Background: an optical encoder needs a body that holds spindle, light source and circuit board in line. z = 0 lies 0.5 mm behind the spring plate that carries the encoder.

- Two bearings, 19 outside and 5 wide, at z 1.3 and 8.3, with a wave washer between; the front one is pushed forward. A circlip on the spindle, 13.5 across, turns ahead of it.
- Spindle table: 24 diameter from z 14.5. Glass disc: 40 diameter, z 16.5 to 17.3.
- Board: 52 diameter, front at z 20, three M2 on a 46.6 circle at 30, 150 and 270°.
- LED: 3 mm, collar 3.8, shining rearward at radius 17.5, 0°. Two wires run to the board at radius 23.3, 2.54 apart.
- Spring plate: two 10 mm standoffs, M2, on the 46.6 circle at 135 and 315°, shoulders at z 9.5.

Up to 100 °C; 3,000 a year.

Bearings, glass disc and board share one axis, so I turn the body from 6061 bar and drill it from both ends.

The front is a nose of 30 mm round the bearings; behind z 9.5 the body widens to 52, the board's size. That step is the seat for the standoffs and for the LED's collar.

The bearing bore is 19.04, which leaves a film for retaining compound, so the outer rings set without being squeezed. A lip 1.3 mm long with a 17 mm hole stops the front ring and clears the circlip.

A well of 41.6, 6.5 deep, gives the glass disc 0.8 mm all round and the table 1 mm below. Its rim is 5.2 mm wide, enough for the M2 threads from both sides.

The LED sits in a 3.1 mm hole through the 4 mm floor. Its wires pass two 1.5 mm holes in the rim, and a notch 2 mm deep clears their solder joints under the board.

The model, in OpenSCAD:

```openscad
// Encoder body.

$fn = 96;
eps = 0.01;

EDGE = 0.3;
THREAD_D = 2;
PITCH = 0.4;
TAP_DRILL = 1.6;
DRILL_POINT = 140;  // degrees
TAP_RUN_OUT = 3;  // pitches
ENCODER_BEARING = [10, 19, 5];
ENCODER_PADS = [135, 315];
ENCODER_D = 52;
ENCODER_L = 20;
NOSE_D = 30;
NOSE_L = 9.5;
NOSE_BORE = 17;
NOSE_LIP = 1.3;
WELL_D = 41.6;
WELL_H = 6.5;
BOARD_PCD = 46.6;
BOARD_ANGLES = [30, 150, 270];
SMALL_THREAD = 6.5;
TRACK_R = 17.5;
GLUE_GAP = 0.04;
LED_HOLE = 3.1;
LED_LEGS = 2.54;
LED_WIRE_HOLE = 1.5;
LED_NOTCH_W = 6;
LED_NOTCH_H = 2;

function polar(r, angle) = [r * cos(angle), r * sin(angle)];

// A blind tapped hole below the origin, with its run-out and drill point.
module tapped_hole(thread) {
    r = TAP_DRILL / 2;
    deep = thread + TAP_RUN_OUT * PITCH;
    rotate_extrude()
        polygon([
            [0, eps],
            [0, -deep - r / tan(DRILL_POINT / 2)],
            [r, -deep],
            [r, -thread],
            [THREAD_D / 2, -thread],
            [THREAD_D / 2, eps]
        ]);
}

ENCODER_OUTSIDE = [
    [NOSE_D / 2 - EDGE, 0],
    [NOSE_D / 2, EDGE],
    [NOSE_D / 2, NOSE_L],
    [ENCODER_D / 2 - EDGE, NOSE_L],
    [ENCODER_D / 2, NOSE_L + EDGE],
    [ENCODER_D / 2, ENCODER_L - EDGE],
    [ENCODER_D / 2 - EDGE, ENCODER_L]
];
ENCODER_SEAT_R = (ENCODER_BEARING[1] + GLUE_GAP) / 2;
ENCODER_INSIDE = [
    [WELL_D / 2, ENCODER_L],
    [WELL_D / 2, ENCODER_L - WELL_H],
    [ENCODER_SEAT_R + EDGE, ENCODER_L - WELL_H],
    [ENCODER_SEAT_R, ENCODER_L - WELL_H - EDGE],
    [ENCODER_SEAT_R, NOSE_LIP],
    [NOSE_BORE / 2, NOSE_LIP],
    [NOSE_BORE / 2, 0]
];

difference() {
    rotate_extrude($fn = 192)
        polygon(concat(ENCODER_OUTSIDE, ENCODER_INSIDE));

    translate([TRACK_R, 0, 0])
        cylinder(d = LED_HOLE, h = ENCODER_L);

    for (side = [1, -1])
        translate([BOARD_PCD / 2, side * LED_LEGS / 2, 0])
            cylinder(d = LED_WIRE_HOLE, h = ENCODER_L);

    // room for the solder joints of the LED's wires
    translate([BOARD_PCD / 2 - LED_NOTCH_W, -LED_NOTCH_W / 2, ENCODER_L - LED_NOTCH_H])
        cube([2 * LED_NOTCH_W, LED_NOTCH_W, LED_NOTCH_H + eps]);

    for (a = BOARD_ANGLES)
        translate([0, 0, ENCODER_L])
            translate(polar(BOARD_PCD / 2, a))
                tapped_hole(SMALL_THREAD);

    for (a = ENCODER_PADS)
        translate([0, 0, NOSE_L])
            translate(polar(BOARD_PCD / 2, a))
                rotate([180, 0, 0])
                    tapped_hole(SMALL_THREAD);
}
```
